This housing joins a robot's turning waist to its lower arm. Datum: the shoulder axis, in the waist axis's plane; the waist axis is 135 mm behind it. Places (x, y) run to the rear and up from it.

- Turntable: 201 mm below, 282 across; ten M10 screws from below on a 212 circle, two 8 mm pins on 220.
- Waist motor: 100 mm square, 200 high, rises through the floor 48 mm behind the waist axis and 57 toward the open side. Leads rise on that axis.
- Arm reducer: seat 103 mm to the closed side; 221 flange, 182 pilot, twelve M10 on 202. Its grease leaves 36 mm inward of the seat, by an M10 x 1 port on top.
- Its motor: seat 65 mm inward of that; 110 pilot, four M8 on 145, 215 long.
- Stop block beside the reducer: four M12, two 12 mm dowels, round (160, -88).
- Conduit: M32 x 1.5 at (222, -135).
- Lead clips: two M6 pillars inside the closed wall, at (159, 30) and (203, 30).
- Peak torque 2,875 N m.
- Airtight to 50 mbar; overspray outside.
- 100 yearly.

Two motors and a bundle of leads have to go into one airtight room, so I make it a deep box, open on one side for a cover. At 100 a year it is sand-cast in A356 round cores, then milled from three sides and drilled from above for the grease outlet.

One thick wall carries the arm's drive. The reducer sits outside on a 244 mm boss and its motor inside on a raised pad, so one set-up direction keeps both bores in line. Twelve M10 screws hold the peak by friction: 2,875 / 0.101 / (12 x 0.15) = 16 kN each, in threads 25 mm deep.

The other walls are 11 mm, and the top one, which leans in most, is 13 mm to keep metal round the cover's threads. Over the turntable the room's floor is at least 33 mm thick. Its M10 threads are 19 mm deep and stay blind, so they don't leak purge air. The two M6 threads for the clip pillars are blind too: right through the 12 mm closed wall, they would leak past their studs. For the 8 mm studs they take 8.5 of thread, 2 of run-out and 0.9 of drill point, which would leave only 0.6 mm of that wall. So a cast pad outside, 20 mm across and 4 high, backs each thread and leaves 4.6 mm. A window in the floor lets the waist motor and the leads through. It cuts into the rear wall's lower corner and leaves about 6.5 mm there.

Eleven M5 threads round the rim take the cover.

The part in CadQuery (millimetres):

```python
"""Shoulder: origin on the shoulder axis, in the waist axis's plane; x to the rear, y up, z toward the open side. Axis 1 is the waist's, axis 2 the shoulder's, axis 3 the elbow's."""

import math
import cadquery as cq

POINT = 140  # of carbide drills


def polar(radius, angle):
    return radius * math.cos(math.radians(angle)), radius * math.sin(math.radians(angle))


def circle_of(pcd, count, z, first=0):
    return [(*polar(pcd / 2, first + 360 * k / count), z) for k in range(count)]


def level(spots, z):
    return [(p[0], p[1], z) for p in spots]


def rectangle(x0, x1, y0, y1, r):
    return [(x0, y0, r), (x1, y0, r), (x1, y1, r), (x0, y1, r)]


def radial(angle, radius, across):
    (x, y), (u, v) = polar(radius, angle), polar(across, angle + 90)
    return x + u, y + v


UP, DOWN = (0, 0, 1), (0, 0, -1)
COARSE = {3: 0.5, 4: 0.7, 5: 0.8, 6: 1.0, 8: 1.25, 10: 1.5, 12: 1.75, 16: 2.0, 20: 2.5}  # ISO 261 pitches
DRAFT = 1.5  # on sand castings
BLEND = 6  # fillet where cast shapes meet
STOCK = 3  # on cast faces that are machined
LEAD = 0.5  # lead-in chamfer
GLAND = (32, 1.5)
GLAND_PAD = 50
BUFFER_HIGH = 40
TRUNK_CLIP_REACH, HARNESS_CLIP_REACH, CLIP_SCREW = 24, 19, 6  # from a clip's screw to its middle, and the screw
AXIS2_AHEAD, AXIS2_UP = 135, 500
BACK_RANGE = 70
FORWARD_RANGE = 110
OVERRUN = 1.5

MOTOR2_PILOT, MOTOR2_PCD, MOTOR2_BOLT = 110, 145, 8  # 3 kW
REDUCER1_PCD = 212
REDUCER2_PCD, REDUCER2_BOLT, REDUCER2_PILOT = 202, 10, 182
CASE_BOLTS = 12
SKIRT_Z = 245  # underside of the turntable
TABLE_THICK = 54
FOOT_D = 282
MOTOR1_ANGLE = -50
TABLE_SPOTS = circle_of(REDUCER1_PCD, CASE_BOLTS, 0, MOTOR1_ANGLE - 15)  # the first two lie under the motor
TABLE_DOWEL_ANGLE = 40  # of the round dowel; the diamond pin stands opposite
TABLE_DOWEL_SPOTS = circle_of(220, 2, TABLE_THICK, TABLE_DOWEL_ANGLE)
SHOULDER_RIM = [(-42, -195, 70), (276, -195, 52), (276, 183, 45), (-56, 183, 60), (-135, 72, 160), (-135, -68, 160)]
SHOULDER_TAPER = [5, 9, 36, 20, 5, 5]  # each side leans in by this toward the far wall
SHOULDER_SWELL = [0, 0, 2, 0, 0, 0]  # the top wall leans most, and is this much thicker on its outside to keep metal round the cover's threads
SHOULDER_FACE, SHOULDER_FAR, SHOULDER_WALL, SHOULDER_LIP, RIM_THICK = 143, -55, 11, 4, 8
SHOULDER_SOLE = SKIRT_Z + TABLE_THICK - AXIS2_UP
SHOULDER_FLOOR, FOOT_PAD = -168, 27
MOTOR2_SEAT, REDUCER2_SEAT, BOSS2_D, MOTOR2_PAD = -38, -103, 244, 170
COVER_SPOTS = [(-35.5, 172.5), (159, 173.5), (263.5, 152), (266.5, 66), (266.5, -53), (265.5, -153), (156, -185.5), (46, -185.5), (-58.5, -156), (-125.5, -18), (-103.5, 99)]
EAR_ANGLE = 105
ARM_BACK = (165, -70)
BACK_STOP, FORWARD_STOP = 90 - BACK_RANGE - OVERRUN, 90 + FORWARD_RANGE + OVERRUN + EAR_ANGLE
STOP_PAD_RIM = 4
STOP2 = [
    *[(*radial(FORWARD_STOP, u, BUFFER_HIGH), r) for u, r in ((100, 5), (173, 8))],
    (186, -115, 12),
    (226, -62, 8),
    *[(*radial(BACK_STOP, u, ARM_BACK[1] - BUFFER_HIGH), r) for u, r in ((197, 5), (134, 14))],
]
STOP2_SPOTS, STOP2_DOWEL_SPOTS = [(143, -102), (147, -74), (173, -74), (175, -102)], [(124, -80), (207, -64)]
GREASE2_R, GREASE2_Z, GREASE2_DEEP = BOSS2_D / 2 - 0.5, -67, 11  # outlet
MARK, MARK2 = (5, 1.5), (111.5, 125)  # width and depth of the zero grooves of axis 2; the ends of the shoulder's, which stands upright
GLAND2_SPOT = (222, -135, SHOULDER_FAR - 3)
SHOULDER_CLIPS_Y, SHOULDER_INSIDE = 30, SHOULDER_FAR + SHOULDER_WALL + 1  # one clip stands on axis 1 and one over the conduit's fitting
SHOULDER_SPACER_SPOTS = [(x, SHOULDER_CLIPS_Y, SHOULDER_INSIDE) for x in (AXIS2_AHEAD + TRUNK_CLIP_REACH, GLAND2_SPOT[0] - HARNESS_CLIP_REACH)]
SPACER_PAD = (20, 4)  # width and height of the pad outside the wall that backs each of these threads
SOLE_SPOTS = [(AXIS2_AHEAD + x, SHOULDER_SOLE, -y) for x, y, _ in TABLE_SPOTS[2:]]
SOLE_DOWEL_SPOTS = [(AXIS2_AHEAD + x, SHOULDER_SOLE, -y) for x, y, _ in TABLE_DOWEL_SPOTS]
FLOOR_WINDOW = [(*radial(MOTOR1_ANGLE, u, v), r) for u, v, r in [(-28, -30, 14), (23, -30, 0), (23, -52, 14), (127, -52, 14), (127, 52, 14), (23, 52, 14), (23, 30, 0), (-28, 30, 14)]]  # about axis 1
FLOOR_WINDOW_DEPTH = 56


def outline(corners, z=0, plane="XY"):
    """A closed polygon whose corners (x, y, radius) are rounded."""
    bends = []
    for before, (x, y, r), after in zip(corners[-1:] + corners[:-1], corners, corners[1:] + corners[:1]):
        p = cq.Vector(x, y)
        u, v = (cq.Vector(*before[:2]) - p).normalized(), (cq.Vector(*after[:2]) - p).normalized()
        half = u.getAngle(v) / 2
        middle = p + (u + v).normalized() * (r / math.sin(half) - r) if r else None
        bends.append((p + u * (r / math.tan(half)), middle, p + v * (r / math.tan(half))))
    start = bends[-1][2]
    path = cq.Workplane(plane).workplane(offset=z).moveTo(start.x, start.y)
    for a, m, b in bends:
        path = path.lineTo(a.x, a.y)
        if m is not None:
            path = path.threePointArc((m.x, m.y), (b.x, b.y))
    return path.close()


def inset(corners, by):
    """The rounded polygon (counter-clockwise) moved inward; by is one distance, or one for the side after each corner."""
    by = by if isinstance(by, list) else [by] * len(corners)
    sides = [(cq.Vector(*b[:2]) - cq.Vector(*a[:2])).normalized() for a, b in zip(corners, corners[1:] + corners[:1])]
    moved = []
    for k, (x, y, r) in enumerate(corners):
        u, v = sides[k - 1], sides[k]
        turn = u.cross(v).z
        shift = (v * by[k - 1] - u * by[k]) * (1 / turn)
        moved.append((x + shift.x, y + shift.y, max(r - math.copysign(1, turn) * min(by[k - 1], by[k]), min(r, 2))))
    return moved


def lean(height, draft=DRAFT):
    return abs(height) * math.tan(math.radians(draft))


def frustum(near, far):
    """The solid between two polygons whose sides are parallel."""
    sides = [[near[k - 1], near[k], far[k], far[k - 1]] for k in range(len(near))]
    faces = [cq.Face.makeFromWires(cq.Wire.makePolygon(points, close=True)) for points in (near, far, *sides)]
    return cq.Workplane(obj=cq.Solid.makeSolid(cq.Shell.makeShell(faces)))


def tub(corners, z0, z1, taper=None, edge=0, draft=DRAFT):
    """A drafted block from an outline at z0 to z1, where its rim is rounded by edge; taper gives each side's own lean over that height."""
    if taper:
        near, far = ([cq.Vector(x, y, z) for x, y, _ in c] for c, z in ((corners, z0), (inset(corners, taper), z1)))
        solid = frustum(near, far)
        for a, b, (_, _, r) in zip(near, far, corners):
            middle = (a + b) * 0.5
            solid = solid.edges(cq.selectors.NearestToPointSelector(middle.toTuple())).fillet(r)
    else:
        ends = [outline(corners, z0).val(), outline(inset(corners, lean(z1 - z0, draft)), z1).val()]
        solid = cq.Workplane(obj=cq.Solid.makeLoft(ends, True))
    return solid.edges().filter(lambda e: abs(e.Center().z - z1) < 1e-3).fillet(edge) if edge else solid


def prism(corners, z0, z1, plane="XY"):
    return outline(corners, z0, plane).extrude(z1 - z0)


def turned(profile, at=(0, 0)):
    """A turned shape from its (diameter, z) points, or (diameter, z, radius) where a corner is rounded."""
    half_section = outline([(p[0] / 2, p[1], p[2] if len(p) > 2 else 0) for p in profile], plane="XZ")
    return half_section.revolve(360, (0, 0, 0), (0, 1, 0)).translate((at[0], at[1], 0))


def rod(d, z0, z1, at=(0, 0)):
    return cq.Workplane("XY", origin=(at[0], at[1], min(z0, z1))).circle(d / 2).extrude(abs(z1 - z0))


def boss(d, z0, z1, at=(0, 0), edge=2, draft=DRAFT):
    """A drafted round boss, d across at its root z0."""
    return turned([(0, z0), (d, z0), (d - 2 * lean(z1 - z0, draft), z1, edge), (0, z1)], at)


def seat(d, z0, z1, at=(0, 0)):
    """A bore with a lead-in at its mouth z0, open for the stock before it."""
    way = math.copysign(1, z1 - z0)
    return turned([(0, z0 - way * 2 * STOCK), (d + 2 * LEAD, z0 - way * 2 * STOCK), (d + 2 * LEAD, z0), (d, z0 + way * LEAD), (d, z1), (0, z1)], at)


def blend(body, added, r, above=-math.inf):
    """Joins shapes to a body and fillets the edges where they meet."""
    shapes = [body.val(), *added.solids().vals()]

    def seam(e):
        middle = cq.Vertex.makeVertex(*e.positionAt(0.5).toTuple())
        return e.Center().z > above and sum(middle.distance(s) < 5e-3 for s in shapes) > 1

    return body.union(added).edges().filter(seam).fillet(r)


def drills(spots, way, d, depth, tapped=False, through=False, fine=0, point=POINT):
    """The room that a set of like holes takes; threads stand at their major diameter."""
    slope = math.tan(math.radians(point / 2))
    if through:
        end = [(d, depth + 1), (0, depth + 1)]
    elif tapped:
        pitch = fine or COARSE[d]
        core, drilled = round(d - pitch + 0.01, 1), depth + 2 * pitch
        end = [(d, depth), (core, depth), (core, drilled), (0, drilled + core / 2 / slope)]
    else:
        end = [(d, depth), (0, depth + d / 2 / slope)]
    tool = turned([(0, -1), (d, -1), *end]).val()
    return cq.Workplane().newObject([tool.moved(cq.Location(cq.Plane(origin=p, normal=way))) for p in spots])


ON_AXIS1 = cq.Plane(origin=(AXIS2_AHEAD, SHOULDER_SOLE, 0), xDir=(1, 0, 0), normal=(0, 1, 0))  # the turntable's top, seen in the shoulder


def shoulder_skin():
    top = SHOULDER_FACE + STOCK
    skin = tub(inset(SHOULDER_RIM, [SHOULDER_LIP - swell for swell in SHOULDER_SWELL]), top, SHOULDER_FAR, SHOULDER_TAPER, edge=8)
    skin = blend(skin, tub(SHOULDER_RIM, top, SHOULDER_FACE - RIM_THICK, edge=2), 2)

    # foot, on the turntable
    foot_top = rectangle(AXIS2_AHEAD - 200, AXIS2_AHEAD + 200, SHOULDER_SOLE - FOOT_PAD, SHOULDER_SOLE + FOOT_PAD + 4, 0)
    foot = (
        cq.Workplane(cq.Plane(origin=(AXIS2_AHEAD, SHOULDER_SOLE - STOCK, 0), xDir=(0, 0, -1), normal=(0, 1, 0)))
        .circle(FOOT_D / 2)
        .extrude(STOCK + 2 * FOOT_PAD)
        .intersect(tub(foot_top, FOOT_D / 2 + 1, -FOOT_D / 2 - 1, draft=1.1))
    )
    skin = skin.union(foot)

    bosses = boss(BOSS2_D, SHOULDER_FAR + 9, REDUCER2_SEAT - STOCK, edge=2)
    bosses = bosses.add(tub(inset(STOP2, -STOP_PAD_RIM), SHOULDER_FAR + 2, REDUCER2_SEAT - STOCK, edge=2))
    skin = blend(skin, bosses, BLEND, above=REDUCER2_SEAT)

    pads = boss(GLAND_PAD, SHOULDER_FAR + 2, GLAND2_SPOT[2] - STOCK, GLAND2_SPOT)
    for at in SHOULDER_SPACER_SPOTS:
        pads = pads.add(boss(SPACER_PAD[0], SHOULDER_FAR + 2, SHOULDER_FAR - SPACER_PAD[1], at, edge=1))
    skin = blend(skin, pads, 2.5)

    return skin.cut(boss(REDUCER2_PILOT - 2 * STOCK, REDUCER2_SEAT - STOCK, SHOULDER_FAR - STOCK, edge=4))


def shoulder_room():
    walls = [SHOULDER_FLOOR - SHOULDER_RIM[0][1]] + [SHOULDER_LIP + SHOULDER_WALL] * (len(SHOULDER_RIM) - 1)
    return (
        tub(inset(SHOULDER_RIM, walls), SHOULDER_FACE + STOCK, SHOULDER_INSIDE, SHOULDER_TAPER, edge=6)
        .cut(boss(MOTOR2_PAD, SHOULDER_FAR + 8, MOTOR2_SEAT + STOCK))
        .union(boss(MOTOR2_PILOT - 2 * STOCK, MOTOR2_SEAT + STOCK + 1, SHOULDER_FAR - STOCK - 1, edge=0))
    )


shoulder = shoulder_skin().cut(shoulder_room())

# machined faces
shoulder = (
    shoulder
    .cut(cq.Workplane("XY", origin=(0, 0, SHOULDER_FACE)).rect(1000, 1000).extrude(100))
    .cut(cq.Workplane(ON_AXIS1).rect(1000, 1000).extrude(-100))
    .cut(rod(BOSS2_D + 4, REDUCER2_SEAT, REDUCER2_SEAT - 2 * STOCK))
    .cut(rod(MOTOR2_PAD + 4, MOTOR2_SEAT, MOTOR2_SEAT + 2 * STOCK))
    .cut(rod(GLAND_PAD + 2, GLAND2_SPOT[2], GLAND2_SPOT[2] - 2 * STOCK, GLAND2_SPOT))
    .cut(prism(inset(STOP2, -STOP_PAD_RIM - 2), REDUCER2_SEAT - 2 * STOCK, REDUCER2_SEAT))
)

# zero groove, bores and window
shoulder = (
    shoulder
    .cut(prism(rectangle(-MARK[0] / 2, MARK[0] / 2, *MARK2, MARK[0] / 2 - 0.01), REDUCER2_SEAT - 1, REDUCER2_SEAT + MARK[1]))
    .cut(seat(REDUCER2_PILOT, REDUCER2_SEAT, SHOULDER_FAR))
    .cut(rod(MOTOR2_PILOT, SHOULDER_FAR - 1, MOTOR2_SEAT + 1))
    .cut(prism(FLOOR_WINDOW, -1, FLOOR_WINDOW_DEPTH, ON_AXIS1))
)

# threads, dowel holes and the grease outlet
shoulder = (
    shoulder
    .cut(drills(level(COVER_SPOTS, SHOULDER_FACE), DOWN, 5, 12, tapped=True))
    .cut(drills(circle_of(REDUCER2_PCD, CASE_BOLTS, REDUCER2_SEAT, 15), UP, REDUCER2_BOLT, 25, tapped=True))
    .cut(drills(circle_of(MOTOR2_PCD, 4, SHOULDER_FAR, 45), UP, MOTOR2_BOLT, MOTOR2_SEAT - SHOULDER_FAR, tapped=True, through=True))
    .cut(drills(level(STOP2_SPOTS, REDUCER2_SEAT), UP, 12, 29, tapped=True))
    .cut(drills(level(STOP2_DOWEL_SPOTS, REDUCER2_SEAT), UP, 12, 16))
    .cut(drills([GLAND2_SPOT], UP, GLAND[0], 15, tapped=True, through=True, fine=GLAND[1]))
    .cut(drills(SHOULDER_SPACER_SPOTS, DOWN, CLIP_SCREW, 8.5, tapped=True))  # blind, so that they don't leak; the pillars' studs are 8 long
    .cut(drills(SOLE_SPOTS, (0, 1, 0), 10, 19, tapped=True))
    .cut(drills(SOLE_DOWEL_SPOTS, (0, 1, 0), 8, 12.5))
    .cut(drills([(0, GREASE2_R, GREASE2_Z)], (0, -1, 0), 10, GREASE2_DEEP, tapped=True, fine=1))
    .cut(drills([(0, GREASE2_R - GREASE2_DEEP, GREASE2_Z)], (0, -1, 0), 6, GREASE2_R - GREASE2_DEEP - (REDUCER2_PILOT / 2 - 1), point=118))
)

result = shoulder
```
